The cable bay on one side of a robot's upper arm needs a lid that keeps out light dust and gives the arm its finished face.

- The arm's side face is flat. Its outline has a 42 mm radius about the shoulder (0, 0) and 37 mm about the elbow (0, 185). A back arc of 210 mm radius about (143.2, 87.9) and a throat arc of 95 mm about (97.6, 96.1) join them.
- M3 threads, 6 mm deep, at (−45.5, 9), (−61.3, 93), (−36.8, 185), (9.4, 48), (−2.8, 101) and (12.1, 149). The third and the last run through, with only 5.5 mm of full thread; the forearm passes close behind them, so no screw may come out there.
- Harness and ties stand up to 12.2 mm above the face. Leads come within about 12 mm of the back edge, 11.4 mm high. Near (4, 144) a 3.6 mm lead runs with its middle 10 mm from the throat edge and 9.3 mm above the face; it shifts as the elbow turns.
- Seal: soft foam sheet, 2 mm thick, to be squeezed by about a third.
- The lid carries no load but knocks. It comes off for service.
- Volume: 200 a year.

A curved shell with inner bosses, at 200 a year, suits sintered PA12: no mould, and no draft needed. It is filled and painted to match the arm.

The shell follows the arm's outline and stands 17 mm high. With a 2.5 mm wall that leaves 14.5 mm inside, against 12.2 mm of harness. A bevel, 17 mm wide and 5 mm high, takes the bulk off the edge. It clears the leads near the back by about 1.5 mm, and the 3.6 mm lead at the throat by 1.1 mm. A bevel 7 mm high would clear that lead by under 0.2 mm, less than the 0.3 mm by which a sintered shell may be out, so the lead could rub as the elbow turns. The rim is 3.2 mm thick.

The foam lies in a rebate 1.3 mm deep behind a 0.8 mm lip, which squeezes it by 35% and hides it. The lip and a foot round each screw meet the metal, so the foam is crushed no further as long as the screws are tightened to only 0.1 N m and held by thread locker. Each foot then bears about 14 MPa; the 1.2 N m usual for M3 would crush it.

Six 8 mm bosses carry the screws. Their heads sit in 6.2 mm counterbores, 7 mm above the arm's face, so M3 screws 12 mm long do, with 5 mm in the thread, and nothing stands proud.

The model, in build123d:

```python
"""Far arm cover. x and z are the brief's two coordinates; the arm's face lies at y = 63, and the lid rises from it toward +y."""

import math
from functools import cache
from typing import NamedTuple
from build123d import *

UPPER_ARM = 185
COVER_WALL = 2.5
COVER_RIM = 3.2
GASKET_LIP = 0.8
GASKET_BED = 1.3
LOBE_R, TOP_LOBE_R, BACK_R, THROAT_R = 42, 37, 210, 95
CHEEK_Y = 63
ARM_COVER_Y = 80
ARM_COVER_BEVEL = (5, 17)  # height and width; a higher one comes too near the lead at the throat
ARM_SCREW_INSET = 5.5
ARM_SCREW_BACK_Z, ARM_SCREW_THROAT_Z = (9, 93, 185), (48, 101, 149)
PITCH = {2.5: 0.45, 3: 0.5, 4: 0.7, 5: 0.8, 8: 1.25}
CLEARANCE = {2.5: 2.9, 3: 3.4, 4: 4.5, 5: 5.5, 8: 9}
POINT_ANGLE = 140
WAYS = {"+X": (1, 0, 0), "-X": (-1, 0, 0), "+Y": (0, 1, 0), "-Y": (0, -1, 0), "+Z": (0, 0, 1), "-Z": (0, 0, -1)}


class Holes(NamedTuple):
    """Like holes in the face that looks toward `face` at `level`; points give the two other coordinates."""
    face: str
    level: float
    points: list
    d: float
    depth: float
    kind: str = "drill"  # or tap, ream
    blind: bool = False
    seat: tuple = None  # counterbore: diameter, depth
    sink: float = 0
    point: float = POINT_ANGLE

    @property
    def drilled(self):
        """Depth of the drill's full diameter."""
        return self.depth + self.blind * {"tap": 1.5 * PITCH.get(self.d, 0) + 0.25, "ream": 1, "drill": 0}[self.kind]

    @property
    def drill(self):
        return round(round(self.d, 1) - {"tap": PITCH.get(self.d, 0), "ream": 0.2, "drill": 0}[self.kind], 2)

    def mouths(self, down=0.0):
        k = "XYZ".index(self.face[1])
        return [Vector(*p[:k], self.level, *p[k:]) - Vector(WAYS[self.face]) * down for p in self.points]

    def places(self, down=None):
        """Where the screws' heads bear."""
        down = (self.seat[1] if self.seat else 0) if down is None else down
        return [Location(Plane(p, z_dir=WAYS[self.face])) for p in self.mouths(down)]

    def threads(self):
        return [{"male": False, "d": self.d, "pitch": PITCH[self.d], "from": list(a), "to": list(b)} for a, b in zip(self.mouths(), self.mouths(self.depth))]


def heading(start, to):
    return math.degrees(math.atan2(to[1] - start[1], to[0] - start[0]))


def cut_holes(*groups):
    """Drills, taps, reams, counterbores and countersinks the part that is being built."""
    for holes in groups:
        r, core = holes.d / 2, holes.drill / 2
        section = [(0, 0), (r, 0), (r, holes.depth)]
        if holes.seat:
            section[1:2] = [(holes.seat[0] / 2, 0), (holes.seat[0] / 2, holes.seat[1]), (r, holes.seat[1])]
        if holes.sink:
            section[1:2] = [(holes.sink / 2, 0), (r, holes.sink / 2 - r)]
        if holes.blind and holes.kind != "drill":
            section += [(core, holes.depth), (core, holes.drilled)]
        section.append((0, holes.drilled + holes.blind * core / math.tan(math.radians(holes.point / 2))))
        tool = Solid.revolve(Face(Wire.make_polygon([(x, 0, -z) for x, z in section])), 360, Axis.Z)
        with Locations(*holes.places(0)):
            add(tool, mode=Mode.SUBTRACT)


def side(y):
    """Sketch plane across the arm at y, with x and z as its coordinates."""
    return Plane.XZ.offset(-y)


def across(outline, y0, y1, mode=Mode.ADD, taper=0):
    """Extrudes an outline in x and z from y0 to y1."""
    return extrude(side(y0) * outline, amount=abs(y1 - y0), dir=(0, y1 - y0, 0), mode=mode, taper=taper)


def discs(d, *centres):
    with BuildSketch() as outline:
        with Locations(*(centres or [(0, 0)])):
            Circle(d / 2)
    return outline.sketch


def slots(width, angle, travel, *centres):
    with BuildSketch() as outline:
        with Locations(*centres):
            SlotCenterToCenter(travel, width, rotation=angle)
    return outline.sketch


def arc_centre(to_shoulder, to_elbow):
    z = (to_shoulder**2 - to_elbow**2 + UPPER_ARM**2) / (2 * UPPER_ARM)
    return Vector(math.sqrt(to_shoulder**2 - z**2), z)


BACK_CENTRE = arc_centre(BACK_R - LOBE_R, BACK_R - TOP_LOBE_R)
THROAT_CENTRE = arc_centre(THROAT_R + LOBE_R, THROAT_R + TOP_LOBE_R)
ARM_SCREWS = [(centre.X - math.sqrt(r**2 - (z - centre.Y) ** 2), z)
              for centre, r, heights in ((BACK_CENTRE, BACK_R - ARM_SCREW_INSET, ARM_SCREW_BACK_Z), (THROAT_CENTRE, THROAT_R + ARM_SCREW_INSET, ARM_SCREW_THROAT_Z))
              for z in heights]


def kidney(inset=0.0):
    """Side of the upper arm: two lobes joined by the back and the throat, all tangent."""
    low, high, r0, r1 = Vector(0, 0), Vector(0, UPPER_ARM), LOBE_R - inset, TOP_LOBE_R - inset
    a, b = low + (THROAT_CENTRE - low).normalized() * r0, high + (THROAT_CENTRE - high).normalized() * r1
    c, d = high + (high - BACK_CENTRE).normalized() * r1, low + (low - BACK_CENTRE).normalized() * r0
    with BuildSketch() as outline:
        with BuildLine():
            ThreePointArc(a, THROAT_CENTRE - Vector(THROAT_R + inset, 0), b)
            ThreePointArc(b, high + Vector(0, r1), c)
            ThreePointArc(c, BACK_CENTRE - Vector(BACK_R - inset, 0), d)
            ThreePointArc(d, low - Vector(0, r0), a)
        make_face()
    return outline.sketch


def arm_cover_body(wall=0.0):
    """The far kidney cover, or with a wall the room inside it."""
    high, wide = ARM_COVER_BEVEL
    with BuildPart() as body:
        across(kidney(wall), CHEEK_Y, ARM_COVER_Y - wall)
        top = body.faces().sort_by(Axis.Y)[-1]
        chamfer(top.edges(), wide - 0.86 * wall, high - 0.25 * wall, reference=top)  # keeps the wall even under the bevel
        if not wall:
            fillet(body.faces().sort_by(Axis.Y)[-1].edges(), 10)
            fillet([e for e in body.edges() if abs(e.center().Y - ARM_COVER_Y + high) < 0.01], 2)
    return body.part


ARM_COVER_BOSS, ARM_COVER_SEAT = 8, 70
ARM_COVER_HOLES = Holes("+Y", ARM_COVER_Y, ARM_SCREWS, CLEARANCE[3], ARM_COVER_Y - CHEEK_Y, seat=(6.2, ARM_COVER_Y - ARM_COVER_SEAT))


def gasket_bed(outline, holes, gap=0.0, inboard=False):
    """The rebate inside a cover's lip. A foot stands round each screw; it joins the lip where the gasket runs inboard."""
    foot = holes.d + 1.8 + 2 * gap
    with BuildSketch() as bed:
        add(outline(GASKET_LIP + gap))
        for point in holes.points:
            rim = outline().wire().closest_points(Vector(point))[0]
            add(slots(foot, heading(point, tuple(rim)), (rim - Vector(point)).length, (rim + Vector(point)) / 2) if inboard else discs(foot, point), mode=Mode.SUBTRACT)
    return bed.sketch


@cache
def make_far_arm_cover():
    with BuildPart() as room:
        add(arm_cover_body(COVER_WALL))
        across(kidney(COVER_RIM), CHEEK_Y, ARM_COVER_Y, Mode.INTERSECT)
        across(discs(ARM_COVER_BOSS, *ARM_SCREWS), CHEEK_Y, ARM_COVER_Y, Mode.SUBTRACT)
    with BuildPart() as cover:
        add(arm_cover_body())
        add(room.part, mode=Mode.SUBTRACT)
        across(gasket_bed(kidney, ARM_COVER_HOLES), CHEEK_Y, CHEEK_Y + GASKET_BED, Mode.SUBTRACT)
        cut_holes(ARM_COVER_HOLES)
    return cover.part


def up(z, turn=0.0):
    return Pos(0, 0, z) * Rot(0, 0, turn)


def down(z, turn=0.0):
    return up(z, turn) * Rot(180, 0, 0)


result = make_far_arm_cover()
```
